One person lifts a 9 kg rover by a handle at the side of its deck. The part wanted is the upright between the handle's foot and its grip; one is needed a year.

Heights are counted from the upper bolt:

- The foot has a round seat for a 16 mm bar, from 38 mm below to 9 mm above. Two M5 bolts, at 0 and 28 mm below, run crosswise to the rover.
- Any hollow can be filled at the bolts by a plastic plug, made to suit.
- The bought foam grip fits a 16 mm bar. It begins 72 mm above and has a blind bore 170 mm deep.
- The rover hangs aslant from the hand, which bends this part sideways with 8.5 N m at the upper bolt. A jerk doubles that.

Seat and grip both ask for 16 mm, so the open questions are wall and material. A solid bar would be needlessly heavy. I take drawn 6061-T6 tube with a 1.5 mm wall, saw it to length, cross-drill it and paint it.

The weak place is the upper bolt hole. The bolt runs crosswise, so its 5.5 mm holes take metal from just the sides that sideways bending loads most. There the section modulus falls from 227 to about 129 mm³. A jerk of 17 N m then gives 132 MPa, about half of what the metal bears.

The length of 280 mm runs from the foot's lower end, 38 mm below the upper bolt, to the bottom of the grip's bore, 242 mm above it, so the grip is supported over its whole bore. The plug keeps the bolts from squeezing the tube flat.

CAD program (build123d, mm):

```python
"""Handle stem."""

from build123d import *

m5_clear = 5.5
stem_d, stem_wall, stem_drop, stem_length, stem_pitch = 16, 1.5, 38, 280, 28


def circles(d, places, plane=Plane.XY):
    with BuildSketch(plane) as sketch:
        with Locations(*places):
            Circle(d / 2)
    return sketch.sketch


stem_bolts = (0, -stem_pitch)

with BuildPart() as part:
    with BuildSketch(Plane.XY.offset(-stem_drop)):
        Circle(stem_d / 2)
        Circle(stem_d / 2 - stem_wall, mode=Mode.SUBTRACT)
    extrude(amount=stem_length)
    extrude(circles(m5_clear, [(0, z) for z in stem_bolts], Plane.YZ), stem_d, both=True, mode=Mode.SUBTRACT)

result = part.part
```
